- Seals four air ports between the cylinder of a knee damper and its valve block.
- The block has a pocket for it: 19 x 48 mm, corner radius 3.25, 0.8 mm deep. Four M3 screws outside the pocket pull the block down until metal meets metal, and it must get there.
- Ports of 2 mm, measured from the pocket's centre: 6 mm to each side, at 19 mm up and 18.5 mm down.
- Air to 2.9 MPa at its peaks, reversing at every step; traces of grease.
- 200 a year, plus spares, since it is renewed whenever the block comes off.

Grease rules out natural rubber, so nitrile does the sealing: four bought O-rings of 2.8 x 1 mm, one round each port. The part drawn here is the plate that holds them, of 0.7 mm stainless steel sheet, laser-cut without a tool. In a 0.8 mm pocket the rings are squeezed by 20 %, and the plate leaves 0.1 mm free, so the block reaches metal.

Rubber doesn't shrink in volume, and that rules out a gasket cut from 1 mm rubber sheet. A full sheet of 18.5 x 47.5 mm would hold about 846 mm³, and the pocket only 722. The block would ride on rubber and never reach metal. A window of 10 x 26 mm in the middle, where there are no ports, would bring it down to 594 mm³, but wouldn't help the ends. Beyond each end of the window would lie 183 mm³ of rubber, and the pocket there holds only 164, even with the port holes filled. The other 19 mm³ would have to creep to the window, and the port holes are nearer. Such a gasket would choke its ports, and the block might also stop short of metal.

Each O-ring sits in a hole of 4.8 mm, its own outside diameter, and the hole's wall backs it against the air. A ring holds 9.4 mm³ of rubber, and its hole has room for 12.0 beside the 2 mm port. Squeezed, the ring keeps a bore of about 2.5 mm. The holes leave 1 mm of steel to the outer edge. The outline is 0.1 mm smaller than the pocket all round, so it drops in by hand and still keeps the rings clear of the ports.

The upper ports lie 0.5 mm further from the pocket's centre than the lower ones, so the plate must not go in upside down. A 3 mm hole between the upper ports marks its top. 200 plates a year take 800 rings, plus spares. Whenever the block comes off, the rings are renewed; a flat, clean plate can go back in.

The model, in build123d:

```python
"""Gasket's plate without its O-rings, lying flat: y points up the block, and the pocket's centre is at x = 0, y = -134."""

from build123d import *

SIDES = (-1, 1)
PORT_Y, PORT_Z = 6, (-115, -152.5)
GASKET = (18.8, 47.8, 3.15)
GASKET_T = 0.7  # thinner than the pocket is deep, so that the block seats on metal
SEAL = (2.8, 1)  # bore and cord of the O-rings
MARK_D = 3  # a hole between the upper ports shows which end goes up
BLOCK_Z = (-160, -108)
BLOCK_MIDDLE = sum(BLOCK_Z) / 2

with BuildPart() as gasket:
    with BuildSketch():
        with Locations((0, BLOCK_MIDDLE)):
            RectangleRounded(*GASKET)
        with Locations(*((s * PORT_Y, z) for s in SIDES for z in PORT_Z)):
            Circle(SEAL[0] / 2 + SEAL[1], mode=Mode.SUBTRACT)
        with Locations((0, PORT_Z[0])):
            Circle(MARK_D / 2, mode=Mode.SUBTRACT)
    extrude(amount=GASKET_T)

result = gasket.part
```
